Please design the left headlight's lens for a toy car that flies. It fills a window in a curved hood and glows blue from a clear 3 mm lamp beneath. x is to the craft's left, the nose is toward −y, z is from the floor.

Window corners in plan (x, y): (8.3, −59.9), (12.9, −55.2), (17, −45.4), (19, −32.4), (18.3, −31.4), (13, −41.2), rounded at 0.55 mm. The sides are vertical. The hood's skin at the inner and outer edges of the window is at z = 29.5 and 27.2 (y = −52), 30.3 and 26.5 (y = −44), 30.5 and 28.4 (y = −35). Its wall is 0.92 mm, square to the skin.

The lamp's tip is at (13.6, −45, 24.6). The lens goes in from inside the hood and must not be pushed out by a knock from above. Quantity: 100,000 a year.

The lens has to pass light and survive crashes, so it is moulded in blue polycarbonate, which is clear and tough.

The pane follows the window's outline with 0.1 mm of play a side. Its top runs parallel to the hood, 0.7 mm lower, so a scrape meets the window's edge first. Its underside is 2.7 mm below the skin. That makes it 2.0 mm thick measured straight up, but only about 1 mm square to the surface at the steep outer edge, where the hood slopes at some 60°. Over the lamp it leaves about 2 mm free.

Along the inboard edge the pane widens into a flange that reaches about 0.9 mm under the hood. It lies against the inside of the wall and takes the glue. The flange stops the lens from coming out through the window; against a push from above, the glue holds it.

The model, in FreeCAD:

```python
"""Left lens."""

import math

import FreeCAD as App
import Part
from FreeCAD import Vector

SEAM = 16  # height of the axles and of the seam between the shells
WALL = 0.92
PLAY = 0.1
BODY = [
    (-72, 0.6, 0.45, 20, 0.4, 20.2, 0.3, 20.4, 0.15, 20.6, 20.7, 14.6, 0.2),
    (-70.4, 2.9, 2.5, 21.3, 2, 21.8, 1.3, 22.2, 0.4, 23.1, 23.3, 12.6, 1.2),
    (-67, 7.2, 6.7, 22.9, 5.6, 24.4, 3.8, 25.3, 2.7, 26.7, 27.2, 10.4, 2.8),
    (-62.5, 12, 11.3, 23.7, 9.7, 27, 6.4, 28.2, 5.6, 29.6, 30.3, 9, 4),
    (-59, 14.4, 13.6, 24, 11.8, 27.8, 7.4, 29, 6.7, 30.4, 31.2, 8.5, 4.4),
    (-52, 17, 16.1, 24.3, 14.2, 28.8, 8.9, 29.9, 8.3, 31.3, 32.4, 7.8, 4.6),
    (-44, 19, 18, 24.6, 16.4, 29.7, 10.4, 30.8, 9.8, 32.2, 33.5, 7.3, 4.6),
    (-35, 20.7, 19.8, 25, 18.9, 30.6, 12.7, 32, 12.1, 33.4, 34.7, 7, 4.6),
    (-30, 21.3, 20.4, 25.2, 20, 30.8, 15.8, 32, 15.2, 33.4, 35.4, 7, 4.6),
    (-23, 21.8, 21.1, 25.3, 20.8, 29.6, 19, 31.1, 18.4, 32.5, 36.2, 7, 4.6),
    (-12, 21.4, 20.7, 25, 20.4, 28.6, 18.8, 30.6, 18, 31.8, 36.4, 7, 4.4),
    (2, 20, 19.3, 24.5, 19, 27.2, 17.4, 29.2, 16.6, 30.2, 35.7, 7, 3.8),
    (18, 18, 17.3, 23.5, 17.1, 26.2, 15.1, 28.4, 14.3, 29.3, 34.2, 7, 2.8),  # the waist and the belly
    (30, 16, 15.4, 22.5, 15.1, 25.4, 13.1, 27.5, 12.3, 28.3, 32.6, 7, 2.1),
    (40, 15, 14.4, 22, 14.2, 24.6, 12.2, 26.7, 11.4, 27.5, 31.4, 7.3, 4),
    (52, 14.4, 13.9, 21.5, 13.7, 24, 11.7, 26, 10.9, 26.8, 30.2, 9.2, 4.4),
    (60, 13.2, 12.7, 21.2, 12.5, 23.6, 10.6, 25.5, 9.8, 26.3, 29.3, 10, 4),
    (65.5, 10.2, 9.7, 20.8, 9.5, 23, 8, 24.7, 7.3, 25.4, 27.8, 11.2, 3.2),
    (68, 6.4, 6, 20, 5.8, 21.8, 4.9, 23, 4.4, 23.6, 25.2, 12.6, 2.2),  # the tail's face
]
NOSE_Y, TAIL_Y = BODY[0][0], BODY[-1][0]
NOSE_SOLID = 2.8
END_LEAN = 0.035  # draft of the end faces, mm a mm
WINDOW = [(8.3, -59.9), (12.9, -55.2), (17, -45.4), (19, -32.4), (18.3, -31.4), (13, -41.2)]
LENS_SUNK, LENS_UNDER, LENS_FLANGE = 0.7, 2.7, 1.3
POD_Z = 23


def blend(rows, count):
    """Rows at even steps, on smooth curves through the given ones that never overshoot them."""
    steps = [math.hypot(b[0] - a[0], max(abs(v - u) for u, v in zip(a[1:], b[1:]))) for a, b in zip(rows, rows[1:])]
    rates = [[(v - u) / h for u, v in zip(a, b)] for a, b, h in zip(rows, rows[1:], steps)]
    slopes = [rates[0], *([2 * p * q / (p + q) if p * q > 0 else 0 for p, q in zip(a, b)] for a, b in zip(rates, rates[1:])), rates[-1]]
    out = []
    for i in range(count):
        s, k = i * sum(steps) / (count - 1), 0
        while k < len(steps) - 1 and s > steps[k]:
            s, k = s - steps[k], k + 1
        t, h = s / steps[k], steps[k]
        out.append([(1 + 2 * t) * (1 - t) ** 2 * a + t * (1 - t) ** 2 * h * p + t * t * (3 - 2 * t) * b + t * t * (t - 1) * h * q for a, b, p, q in zip(rows[k], rows[k + 1], slopes[k], slopes[k + 1])])
    return out


def row_at(rows, place):
    """The row at a place along a table."""
    fine = blend(rows, 400)
    a, b = next((a, b) for a, b in zip(fine, fine[1:]) if b[0] >= place - 1e-9 or b is fine[-1])
    return [u + (v - u) * (place - a[0]) / (b[0] - a[0]) for u, v in zip(a, b)]


def body_points(y):
    """Half of the body's outline at y, from the seam up to the middle."""
    _, half, *top, crown, _, _ = row_at(BODY, y)
    return [(half, SEAM), *zip(top[::2], top[1::2]), (0, crown)]


def inside_points(y):
    """The same outline one wall further in, measured square to the skin."""
    here, before, after = (body_points(min(max(y + d, NOSE_Y), TAIL_Y)) for d in (0, -1, 1))
    here.append((-here[-2][0], here[-2][1]))
    out = []
    for k in range(len(here) - 1):
        p = Vector(*here[k], 0)
        ways = [(p - Vector(*here[k - 1], 0)).normalize()] * (k > 0) + [(Vector(*here[k + 1], 0) - p).normalize()]
        along = (ways[0] + ways[-1]).normalize()
        inward = Vector(-along.y, along.x, 0)
        slope = (Vector(*after[k], 0) - Vector(*before[k], 0)).dot(inward) / 2
        mitre = 1 if k == len(here) - 2 else 1 / along.dot(ways[0])
        q = p + inward * (WALL * math.hypot(1, slope) * mitre)
        out.append((max(q.x, 0.2 * (len(here) - 2 - k)), q.y if k else SEAM))
    return out


def bezier(points):
    curve = Part.BezierCurve()
    curve.setPoles(points)
    return curve.toShape()


def body_section(y, points, past):
    """One section of the body, running past the seam."""
    def at(p, hand=1):
        return Vector(hand * p[0], y - END_LEAN * y / y_half * (p[1] - SEAM), p[1])

    y_half = (TAIL_Y - NOSE_Y) / 2
    (half, _), shoulder, bulge, foot, edge, crown = points
    start = (half + (half - shoulder[0]) * past / abs(shoulder[1] - SEAM), SEAM - past)
    runs = [[start, shoulder], [shoulder, bulge, foot], [foot, edge]]
    arch = (0.58 * edge[0], edge[1] + (crown[1] - edge[1]) * 4 / 3)
    curves = [[at(p) for p in run] for run in runs]
    curves += [[at(edge), at(arch), at(arch, -1), at(edge, -1)]]
    curves += [[at(p, -1) for p in run[::-1]] for run in runs[::-1]]
    return Part.Wire([bezier(c) for c in curves] + [Part.LineSegment(at(start, -1), at(start)).toShape()])


def body_form(hollow=False):
    """The body above the seam: its skin, or the room inside."""
    places = [r[0] for r in blend(BODY, 56)]
    if hollow:
        first, last = NOSE_Y + NOSE_SOLID, TAIL_Y - 1.5 * WALL
        places = [first, *(y for y in places if first + 1 < y < last - 0.8), last]
    outline, past = (inside_points, 2.5) if hollow else (body_points, 2)
    return Part.makeLoft([body_section(y, outline(y), past) for y in places], True, False, False, 8)


def window(grown, inboard=0.0):
    """A headlight's outline, drawn up through the hood; inboard widens it toward the middle."""
    points = [Vector(x - inboard * (k in (0, 4, 5)), y, POD_Z - 1) for k, (x, y) in enumerate(WINDOW)]
    plan = Part.Face(Part.makePolygon(points + points[:1])).makeOffset2D(grown, 2)
    prism = plan.extrude(Vector(0, 0, 14))
    return prism.makeFillet(0.55 + grown, [e for e in prism.Edges if e.BoundBox.ZLength > 13])


def lens_skin(body):
    """The pane that stands in the window, on a flange that lies against the inside of the hood."""
    pane = body.translated(Vector(0, 0, -LENS_SUNK)).common(window(-PLAY))
    flange = body_form(True).translated(Vector(0, 0, -0.04)).common(window(-3 * PLAY, LENS_FLANGE))
    return pane.fuse(flange).removeSplitter()


body = body_form()
core = body.translated(Vector(0, 0, -LENS_UNDER))
result = lens_skin(body).cut(core)
Part.show(result)
```
